Inside a data plug, this piece holds a soft 3.8 mm cable against a 50 N pull, so that none of it reaches the contacts. In mm; y runs back from the plug's front, z up from the cable axis.

- Housing room: 9.24 wide at y 12.6, 9.4 at y 21.1, opening to 10.2 at its rear face, y 21.5; z ±2.1 ahead of y 15, down to −3.5 behind.
- Housing catch: a springy floor strap, front face y 18, top z −3.55, |x| under 4.
- Wire insert to be kept forward: rear face y 8.4; wires pass at |x| 1.4–2.6.
- Latch prongs dip at |x| 2.1–3.15, to z 0 ahead of y 18, to −1.8 behind.
- A soft boot snaps on at y 22.7: socket |x| 3.35, |z| 2.05, 1.95 deep, with side pockets from 0.9 deep.
- V-0; −10 to 75 °C.
- 2,000,000 a year.

The housing can do the clamping. I mould two jaws with their teeth 1.8 mm apart. The cable spreads them when this piece is threaded on, and the housing's side walls press them shut again. Each jaw bends at a waist about 1.1 mm thick. Three blunt teeth a side slide on the jacket during threading. V-0 polycarbonate is springy enough for this.

Two tabs, each 2.4 mm wide, ramp over the strap and overlap it by 0.48 mm. At 50 N they bear at 50 / 2.3 = 22 MPa. A low ledge ties them to the jaws and leaves the room above to the latch prongs. Upside down this piece slides in too, as the tabs, 6.4 mm across, pass through the 6.7 mm opening in the housing's roof for the latch, and there they catch nothing. The assembly nest must therefore key on the flange, which reaches 4.2 mm down but only 3.3 mm up.

The jaw tips stop 0.15 mm behind the insert, outside its wires. The flange seats on the housing's rear, and two hooks with 0.6 mm barbs hold the boot. A pocket in each jaw evens out the wall for moulding.

The grip depends on the jacket's stiffness and friction, so it must be tested with the bought cable, also after ageing at 75 °C.

The part in CadQuery (millimetres):

```python
"""Collar."""

from math import radians, tan
import cadquery as cq

PLUG_H = 6.6
REAR_H = 7.92
PLUG_L = 21.5
TOP = PLUG_H / 2
BOTTOM = TOP - REAR_H
DRAFT = 0.5
WALL = 1.1
PLAY = 0.05
GAP = 0.15
SLOPE = tan(radians(DRAFT))
MOUTH_W = 9.4
WINDOW_Y = (15.0, 18.0)
STRAP_Z = BOTTOM + 1.05
DIVIDER_Y = (6.2, 8.4)
FLANGE_T, FLANGE_HOLE, FLANGE_BOTTOM = 1.2, 4.2, -4.2
JAW_X, JAW_TOP, TOOTH_H, TOOTH_L, TOOTH_Y = 1.15, 2.0, 0.25, 1.0, (11.5, 12.6, 13.7)
TIP_X, WAIST_X, WAIST_Y = (2.6, 3.4), 3.4, 16.0
POCKET_W, POCKET_Y = 0.8, (11.3, 14.9)
TAB_X, TAB_H = (0.8, 3.2), 0.45
HOOK_X, HOOK_L, HOOK_BARB, HOOK_NECK = 3.3, 1.9, 0.6, 0.9
BOOT_Y = PLUG_L + FLANGE_T


def side(y):
    """Half the cavity's width at y."""
    return MOUTH_W / 2 - (PLUG_L - y) * SLOPE


def about(size):
    return -size / 2, size / 2


def slab(x, y, z):
    """A block between two values on each axis."""
    return cq.Workplane("XY", origin=(sum(x) / 2, sum(y) / 2, sum(z) / 2)).box(x[1] - x[0], y[1] - y[0], z[1] - z[0])


tip, tab, catch = DIVIDER_Y[1] + GAP, WINDOW_Y[0] + 0.3, WINDOW_Y[1] - PLAY
neck, end = BOOT_Y + HOOK_NECK + GAP, BOOT_Y + HOOK_L

# flange, which seats on the housing's rear
flange = (
    cq.Workplane("XY", origin=(0, PLUG_L + FLANGE_T / 2, -JAW_TOP))
    .rect(MOUTH_W, FLANGE_T)
    .extrude(TOP + JAW_TOP, taper=DRAFT)
    .union(slab(about(MOUTH_W), (PLUG_L, BOOT_Y), (FLANGE_BOTTOM, -JAW_TOP)))
    .edges("|Y").edges("<Z or >Z").fillet(0.8)
    .copyWorkplane(cq.Workplane("XZ", origin=(0, BOOT_Y, 0)))
    .circle(FLANGE_HOLE / 2)
    .cutBlind(FLANGE_T)
)

# jaw, which the cable spreads at its waist so that its blunt teeth slide on the jacket until the cavity's side wall presses them in; and its hook for the boot
teeth = [p for y in TOOTH_Y[::-1] for p in ((JAW_X, y + TOOTH_L), (JAW_X - TOOTH_H, y + TOOTH_L / 2), (JAW_X - TOOTH_H, y + TOOTH_H), (JAW_X, y))]
jaw = (
    cq.Workplane("XY", origin=(0, 0, -JAW_TOP))
    .polyline([
        (TIP_X[0], tip), (TIP_X[1], tip), (side(TOOTH_Y[0]), TOOTH_Y[0]), (side(WAIST_Y), WAIST_Y), (WAIST_X + WALL, catch), (WAIST_X + WALL, BOOT_Y - GAP),
        (HOOK_X, BOOT_Y - GAP), (HOOK_X, neck), (HOOK_X + HOOK_BARB, neck), (HOOK_X + HOOK_BARB, neck + 0.1), (HOOK_X - 0.1, end), (HOOK_X - WALL, end),
        (HOOK_X - WALL, PLUG_L + GAP), (WAIST_X, PLUG_L + GAP), (WAIST_X, WAIST_Y), (HOOK_X - WALL, WAIST_Y), *teeth,
    ])
    .close()
    .extrude(2 * JAW_TOP, taper=DRAFT)
)
# a pocket cores the jaw out to an even wall
jaw = (
    jaw.copyWorkplane(cq.Workplane("XY", origin=(0, 0, JAW_TOP)))
    .center((JAW_X + side(TOOTH_Y[1])) / 2, sum(POCKET_Y) / 2)
    .slot2D(POCKET_Y[1] - POCKET_Y[0], POCKET_W, 90)
    .cutBlind(WALL - 2 * JAW_TOP, taper=DRAFT)
)

# tab, which catches behind the housing's strap
catch_tab = (
    cq.Workplane("YZ", origin=(TAB_X[0], 0, 0))
    .polyline([(tab, -JAW_TOP), (tab, STRAP_Z + 2 * PLAY), (catch - 0.5, STRAP_Z - TAB_H), (catch, STRAP_Z - TAB_H), (catch, -JAW_TOP)])
    .close()
    .extrude(TAB_X[1] - TAB_X[0])
)
# a ledge ties it to jaw and waist, and leaves the room above to the latch's tail
ledge = slab((HOOK_X - WALL, WAIST_X + GAP), (tab, catch), (-JAW_TOP, WALL - JAW_TOP))

result = flange.union(jaw).union(catch_tab).union(ledge).mirror("YZ", union=True)
```
